Design the beam between elbow and wrist on our picking arm. It must be light, since springs and a small servo carry it, and a 5 mm cable with its plug has to run inside.

All distances are from the elbow axis, heights from the beam's centreline. The elbow fitting holds a 25 mm square outside from 60 to 100 mm, in a slot 25.1 mm wide, with two 3 mm cross pins at 68 and 96 mm, 7 mm below centre. An M4 cross rod for the balance springs passes at 68 mm, 7 mm above centre, and is pulled with 62 N. The wrist fitting slips over the last 50 mm, up to 425 mm, with an M3 cross bolt at 412 mm, 5 mm below centre. A printed bush, glued 4 mm deep into the elbow end, keeps the cable off the tube's edge.

The elbow's peak torque is 7.6 N m; the wrist, hand and spear weigh about 7 N. Humid greenhouse, 40 machines a year.

A stock square tube meets both fittings without machining and gives the cable a closed path. Its bars must be gauged before sawing, though: an extrusion of this size may be 0.2 mm over, and the elbow fitting takes no more than 25.1 mm. I choose 6063-T6, 25 mm square with a 1.5 mm wall, sawn to 365 mm. Its 22 mm bore leaves 10.5 mm between the cross pins and the spring rod for the cable.

Strength is no issue: the section modulus is 1,042 mm³, so 7.6 N m makes about 7 MPa, and the small cross holes in the side walls change that little. The hand's weight bends the free length by about 0.1 mm, so a thicker wall would only add mass for the elbow to lift.

The pin holes are 3 mm, the pins' own size, so that spring pins grip the tube without play. The spring rod gets 4.5 mm and the wrist bolt 3.4 mm, both for clearance. All go through both walls and are drilled in a jig, which keeps elbow and wrist square to each other. Powder coating follows, with the elbow end masked for its close fit.

The model, in build123d:

```python
"""Forearm tube."""

import math
from collections import namedtuple
from build123d import *

SIDES = (-1, 1)
CLEAR = {2: 2.2, 2.5: 2.7, 3: 3.4, 4: 4.5, 5: 5.5, 6: 6.6, 8: 9, 10: 10.5}  # clearance hole for each thread
Servo = namedtuple("Servo", "nose tail width depth horn thread stations rows")
ELBOW_SERVO = Servo(13, 41, 32, 36, 22, 2.5, (-18, -34), 12)
HORN_H = 2
TUBE = 25
TUBE_WALL = 1.5
HORN_T = 2.5
FORE_TUBE = (60, 425)
SLEEVE_WALL = 3
CROSSBAR = (68, 7)
SLEEVE_PIN_D = 3
SLEEVE_PIN_XS = (68, 96)
SLEEVE_PIN_Z = -7


def facing(point, way, x=None):
    return Location(Plane(point, x_dir=x, z_dir=way))


def on_sides(points, y, way=1):
    """Places (x, z) on both sides, which look outward or, with way -1, inward."""
    return [facing((x, side * y, z), (0, side * way, 0), (1, 0, 0)) for side in SIDES for x, z in points]


HORN_Y = ELBOW_SERVO.depth / 2 + HORN_H
CROSSBAR_PINS = on_sides([CROSSBAR], HORN_Y + HORN_T)
SLEEVE_HALF = TUBE / 2 + SLEEVE_WALL
SLEEVE_BOLT = on_sides([(FORE_TUBE[1] - 13, -5)], SLEEVE_HALF - 1)[0]  # at the wrist; its head is sunk
SLEEVE_PINS = on_sides([(x, SLEEVE_PIN_Z) for x in SLEEVE_PIN_XS], SLEEVE_HALF)[:2]


def outline(points):
    """A face through the corners (u, v); a third number rounds that corner."""
    corners, turns = [Vector(*p[:2]) for p in points], []
    for k, point in enumerate(points):
        here, radius = corners[k], point[2] if len(point) > 2 else 0
        back, ahead = (corners[k - 1] - here).normalized(), (corners[(k + 1) % len(points)] - here).normalized()
        if radius:
            half = math.radians(back.get_angle(ahead)) / 2
            reach, inset = radius / math.tan(half), radius / math.sin(half) - radius
            turns.append((here + back * reach, here + (back + ahead).normalized() * inset, here + ahead * reach))
        else:
            turns.append((here,))
    edges = []
    for turn, following in zip(turns, turns[1:] + turns[:1]):
        if len(turn) > 1:
            edges.append(Edge.make_three_point_arc(*turn))
        if (following[0] - turn[-1]).length > 1e-6:
            edges.append(Edge.make_line(turn[-1], following[0]))
    return Face(Wire(edges))


def rectangle(u0, u1, v0, v1, radius=0):
    return outline([(u0, v0, radius), (u1, v0, radius), (u1, v1, radius), (u0, v1, radius)])


def push(face, plane, a, b, mode, at):
    place = at * Location(plane) * Pos(0, 0, min(a, b))
    extrude(place * face, amount=abs(b - a), dir=Plane(place).z_dir, mode=mode)


def along_x(face, a, b, mode=Mode.ADD, at=Pos()):
    """Extrudes a face drawn in (y, z) from x = a to b."""
    push(face, Plane.YZ, a, b, mode, at)


def boss(places, d, height, mode=Mode.ADD):
    with Locations(*places):
        Cylinder(d / 2, abs(height), align=(Align.CENTER, Align.CENTER, Align.MIN if height > 0 else Align.MAX), mode=mode)


def drill(places, d, depth):
    """Holes from each place into the work; a negative depth counterbores above it."""
    boss(places, d, -depth, Mode.SUBTRACT)


def both(size):
    return -size, size


def tube_section(u=0):
    return rectangle(u - TUBE / 2, u + TUBE / 2, *both(TUBE / 2)) - rectangle(u - TUBE / 2 + TUBE_WALL, u + TUBE / 2 - TUBE_WALL, *both(TUBE / 2 - TUBE_WALL))


with BuildPart() as tube:
    along_x(tube_section(), *FORE_TUBE)
    drill(CROSSBAR_PINS, CLEAR[4], HORN_Y)
    drill(SLEEVE_PINS, SLEEVE_PIN_D, 2 * SLEEVE_HALF)
    drill([SLEEVE_BOLT], CLEAR[3], 2 * SLEEVE_HALF)

result = tube.part
```
